This is the slab on which people work inside a fume hood. It meets acids, solvents, water and bleach, and carries 1,000 N of apparatus.

Take depths from the front face of the hood's posts and sideways sizes from the centreline. The slab lies between posts 1000 apart and may run from the posts' front face back to the hood's back panel at 597. It rests on two steel ledges, from 63 to 139 and from 551 to 619; they are thin sheet, so count only on their outer edges. A raised rim is bonded on top afterwards.

At 447 left, 478 back, a tap with a G1/2 shank (20.96 mm) passes through. At 316 left, 480 back, sits a sink with a 108 mm threaded neck and a flange 135 across and 3 thick, on a 1.5 mm gasket. Spills must run into the sink. Make 600 a year.

Chemicals and a bending load together point to solid phenolic laminate: it needs no coating, and a router cuts it in one go with its holes.

The slab is 999 x 589 x 12.7. That leaves 0.5 mm at each post for silicone. If the ledges give, it spans 534 mm from the front one's edge to its own rear edge. With 1,000 N in the middle and only 300 mm of the width working, the stress is 1000 x 534/4 / (300 x 12.7²/6) = 17 MPa, low for this material.

The tap has a 22 mm hole, about 1 mm over its thread. The sink's neck passes through 110 mm. Round it I cut a rebate 136 across and 4.2 deep. Flange and gasket together are 4.5 thick, so when the flange is drawn down level with the surface the gasket is squeezed by 0.3, and no raised edge holds back a spill. Under the rebate 8.5 mm remain for the sink's nut to clamp.

CAD program (build123d, mm):

```python
"""Worktop. The solid's origin is the middle of its underside, 302.5 behind the posts' front face; x runs right, y back and z up."""

from build123d import *

LOW = (Align.CENTER, Align.CENTER, Align.MIN)
CUT = Mode.SUBTRACT
BASE = 810
BACK_Y = 597
SLAB = 12.7
TOP_Y = 8
TOP_W = 999
BENCH = BASE + SLAB
TAP_X, TAP_Y, SINK_X, SINK_Y = -447, 478, -316, 480
SINK_D = 135
SINK_NECK = 108
REBATE = 4.2
WORKTOP = Pos(0, (TOP_Y + BACK_Y) / 2, BASE)
TAP = Pos(TAP_X, TAP_Y, BENCH)
SINK = Pos(SINK_X, SINK_Y, BENCH)


def drill(place, spots, d, depth=10):
    """Holes in the piece that stands at place, where the fittings at spots pass."""
    with Locations(*[place.inverse() * p for p in spots]):
        Cylinder(d / 2, 2 * depth, mode=CUT)


with BuildPart() as top:
    Box(TOP_W, BACK_Y - TOP_Y, SLAB, align=LOW)
    drill(WORKTOP, [TAP], 22, SLAB)
    drill(WORKTOP, [SINK], SINK_NECK + 2, SLAB)
    drill(WORKTOP, [SINK], SINK_D + 1, REBATE)

result = top.part
```
